Behind the roller of a robot vacuum, the suction mouth must be closed against the floor and the fine dust wiped forward. This part does both, and 60,000 are needed a year. Measure back from the rear edge of the mouth, which is 140 mm wide, and down from the flat seat behind that edge. A screwed-on bar clamps the part against the seat: its front face stands 1.1 mm back and reaches 3.3 mm down, and behind that face it has a recess 0.68 mm deep that ends 3.4 mm back. The floor is about 4.4 mm below the seat when the felt pads under the bar ride on it, and the whole frame floats, so only light pressure acts. Grit, hair and moisture pass under it all the time.

The section is the same over the whole width, so I extrude it in nitrile rubber and cut it to 139.6 mm, which leaves 0.2 mm at each side of the mouth.

The profile is an L. Its foot is 0.8 mm thick and reaches 2.7 mm back. The 0.68 mm recess squeezes it by 0.12 mm, or 15 %, and there is 0.7 mm behind it for the rubber to bulge into. The clamp therefore holds it without adhesive, and a worn strip can be changed.

The blade is 1 mm thick and reaches 4.4 mm down, to the floor. As the robot drives forward, the floor drags the blade back against the bar, which supports all but the last 1.1 mm. That free part thins to 0.7 mm at the tip, but it is too short to bend easily: in rubber with a modulus of 5 MPa, moving the tip by 0.1 mm takes about 5 N over the whole width. It does not lift the floating frame because it ends level with the felt pads. If a blade comes out longer, or the felt wears, the frame rides on the rubber instead, still with light pressure.

If a blade comes out shorter, the pads hold it off the floor and the mouth is not closed. As drawn, the part misses that need: an extruded blade may well be 0.3 mm short, and a new felt pad 0.2 mm thick of its size. The blade must therefore become 0.5 mm longer and reach 4.9 mm down, so that even the shortest one touches the floor and the frame rides on the rubber from the start.

The part in OpenSCAD (millimetres):

```openscad
// Squeegee. With the mouth frame dropped onto its pads, it wipes the floor and closes the mouth behind the roller.
//
// x runs along the mouth from its middle, y to the rear and z down to the floor.
// The mouth's rear edge is at y = 59.6 and the seat at z = 92.

$fn = 96;

mouth = [70, 20.2, 59.6];
lip = [60.7, 70.5];
lip_z = 92;
lip_top = [95.3, 93.6];
squeegee_t = 1;
squeegee_foot = [62.3, 0.8];
squeegee_tip = 96.4;
squeegee_half = mouth[0] - 0.2;
squeegee_y = lip[0] - squeegee_t;
squeegee = [
    [squeegee_y, lip_z],
    [squeegee_foot[0], lip_z],
    [squeegee_foot[0], lip_z + squeegee_foot[1]],
    [lip[0], lip_z + squeegee_foot[1]],
    [lip[0], lip_top[0]],
    [lip[0] - 0.3, squeegee_tip],
    [squeegee_y, squeegee_tip]
];

module squeegee() {
    rotate([90, 0, 90])
        linear_extrude(height = 2 * squeegee_half, center = true)
            polygon(squeegee);
}

squeegee();
```
